A toothed belt drives a linear axis, and this roller turns it round at the far end. The belt is AT10, 32 mm wide, with teeth 2.5 mm deep and a back 2.5 mm thick. The drive pulley measures 61.8 mm over its teeth, and both strands must run parallel. Measured from a mounting wall, the belt's middle is at 31 mm, and two bearings 6004 (42 mm outside, 12 mm wide) sit on a fixed pin at 13 to 25 mm and 37 to 49 mm. A second wall stands at 62 mm, and a third runs 36 mm from the roller's axis. The belt loads the roller with up to 5 kN at 600 rpm. The yearly need is 160.

The belt's teeth face inward, so on a plain roller it rides on their tips. For parallel strands the tread must be two tooth depths smaller than the pulley: 61.8 - 5 = 56.8 mm. A plain tread needs no tooth cutting, and it carries 5,000 / (56.8 x 32) = 2.8 MPa on average. The tips cover only about half of it, so they press on it with about 5.6 MPa.

Lips 2 mm thick stand 34 mm apart and give the belt 1 mm a side. At 67.8 mm across they rise 0.5 mm above the belt's back and clear the nearest wall by 2.1 mm.

The roller is 38 mm wide, centred on the belt. A seat of 41.98 mm, 13 mm deep, enters from each face and holds the outer rings firmly. Between the seats a 36 mm bore leaves a shoulder for both. The load lies midway, so each bearing takes 2.5 kN.

Aluminium keeps the inertia low. The piece is turned from a sawn blank and anodised against wear.

CAD program (FreeCAD, mm):

```python
"""Idler roller. Flanged idler; two seats for bearings 6004.

z runs along the axis from the roller's face, away from the mounting wall; that wall is at z = -12.
"""

import FreeCAD as App
import Part
from FreeCAD import Vector

SEAT_D = 41.98
SHOULDER_D = 36
PULLEY_D = 61.8
PULLEY_W = 38
TIMING_T = 2.5
BELT_OFF = 31
IDLER_OFF = BELT_OFF - PULLEY_W / 2
IDLER_D = PULLEY_D - 2 * TIMING_T  # the belt rides on it with the tips of its teeth
IDLER_FLANGE = (3, 2)
IDLER_SEAT = (PULLEY_W - IDLER_OFF) / 2


def turned(profile):
    """Revolves (diameter, z) points about z."""
    points = [Vector(d / 2, 0, z) for d, z in profile]
    face = Part.Face(Part.makePolygon(points + points[:1]))
    return face.revolve(Vector(0, 0, 0), Vector(0, 0, 1), 360)


rim, lip = PULLEY_D + 2 * IDLER_FLANGE[0], IDLER_FLANGE[1]
half = [(SHOULDER_D, IDLER_SEAT), (SEAT_D, IDLER_SEAT), (SEAT_D, 0.5), (SEAT_D + 1, 0), (rim, 0), (rim, lip), (IDLER_D, lip)]

result = turned(half + [(d, PULLEY_W - z) for d, z in half[::-1]])
Part.show(result)
```
